Spindle of a small outrunner motor whose propeller sits below it. Speed up to 45,000 rpm; 8,000 a year.

Heights run up from the face where the propeller meets the rotor's bell, in mm.
- Propeller: 1.5 bore, below the face, to be centred by the shaft. Two screws carry its torque into the bell.
- Bell: reamed 2 H7 bore from 0 to 3, fixed to the shaft without glue or screw.
- Two 3 x 7 x 3 bearings, from 3.5 to 6.5 and from 8 to 11. Their inner rings are 4.3 outside.
- Thrust of 6.5 N pushes the bell up and must reach the lower bearing's inner ring only.
- Above the upper bearing, a 0.3 washer and an M1.6 x 3 screw stop the rotor dropping. They must leave 0.1 of end float and never load the bearings.
- The motor must come apart for new bearings.

Since the screws take the torque, this shaft only has to centre, carry thrust and stay round. I turn it from 420 stainless, harden it and grind the three fitting diameters.

- Pilot: 1.49, reaching 3.5 below the face, a slip fit in the propeller.
- Bell seat: 2.025 h6, which in a 2 H7 bore is 0.009 to 0.025 tight. The press alone holds the bell.
- Journal: 2.99, so the bearings slide off for replacement.

Between seat and journal stands a collar 4.2 across and 0.5 thick. The bell pushes on it from below, and it pushes on the inner ring, just inside that ring's 4.3 edge.

The shaft ends at 11.1, which is 0.1 above the upper bearing. The washer seats on the shaft's end, so tightening the screw can't squeeze the bearings. The M1.6 thread is 3.3 deep and leaves a 0.7 wall in the journal.

The part in build123d (millimetres):

```python
"""Shaft. The face where the propeller meets the bell, the brief's zero, is at z = 16.5 here; up is the same."""

import math
from build123d import *

TUBE_END = 20
BEARING = (3, 7, 3)  # 683ZZ
STEP_H = 1.5
UPPER_BEARING_Z = TUBE_END + BEARING[2] + STEP_H
BELL_Z = 16.5
BELL_HUB_Z = 19.5
SEAT_D, SEAT_PRESS, COLLAR_D = 2, 0.025, 4.2  # ground h6 in a reamed H7 seat: this press alone keeps the bell on its shaft
PILOT_D = 1.49
PILOT_Z = 13
END_FLOAT = 0.1  # the washer seats on the shaft, so its screw can't load the bearings
JOURNAL_D, SHAFT_TOP, SHAFT_THREAD = 2.99, UPPER_BEARING_Z + BEARING[2] + END_FLOAT, 3.3


def path(start, *steps):
    """A face within lines and arcs: a step is a point, or (a point on the arc, its end)."""
    edges, here = [], start
    for step in steps:
        arc = isinstance(step[0], tuple)
        end = step[1] if arc else step
        if math.dist(here, end) > 1e-6:
            edges.append(Edge.make_three_point_arc(here, *step) if arc else Edge.make_line(here, end))
        here = end
    if math.dist(here, start) > 1e-6:
        edges.append(Edge.make_line(here, start))
    face = Face(Wire(edges))
    return face if face.normal_at().Z > 0 else -face


def outline(corners):
    """A face within corners (x, y) or (x, y, radius)."""
    steps = []
    for before, corner, after in zip(corners[-1:] + corners[:-1], corners, corners[1:] + corners[:1]):
        if len(corner) == 2:
            steps.append(corner)
            continue
        p = Vector(*corner[:2])
        a, b = (Vector(*before[:2]) - p).normalized(), (Vector(*after[:2]) - p).normalized()
        half, r = math.acos(a.dot(b)) / 2, corner[2]
        first, mid, last = (tuple(v)[:2] for v in (p + a * (r / math.tan(half)), p + (a + b).normalized() * (r / math.sin(half) - r), p + b * (r / math.tan(half))))
        steps += [first, (mid, last)]
    return path(*steps)


def tapped_hole(d, thread, drilled):
    """A blind tapped hole from z = 0 upward, with the drill's point."""
    core = {2: 0.8, 1.6: 0.625}[d]
    return Solid.revolve(Plane.XZ * path((0, 0), (d / 2, 0), (d / 2, thread), (core, thread), (core, drilled), (0, drilled + 0.36 * core)), 360, Axis.Z)


SHAFT = [(PILOT_D / 2 - 0.2, PILOT_Z), (PILOT_D / 2, PILOT_Z + 0.2), (PILOT_D / 2, BELL_Z + 0.1), ((SEAT_D + SEAT_PRESS) / 2, BELL_Z + 0.5), ((SEAT_D + SEAT_PRESS) / 2, BELL_HUB_Z),
         (COLLAR_D / 2, BELL_HUB_Z), (COLLAR_D / 2, TUBE_END), (JOURNAL_D / 2, TUBE_END), (JOURNAL_D / 2, SHAFT_TOP - 0.2), (JOURNAL_D / 2 - 0.2, SHAFT_TOP)]

with BuildPart() as shaft:
    revolve(Plane.XZ * outline([(0, PILOT_Z), *SHAFT, (0, SHAFT_TOP)]), Axis.Z)
    add(Plane((0, 0, SHAFT_TOP), z_dir=(0, 0, -1)) * tapped_hole(1.6, SHAFT_THREAD, SHAFT_THREAD + 0.7), mode=Mode.SUBTRACT)

result = shaft.part
```
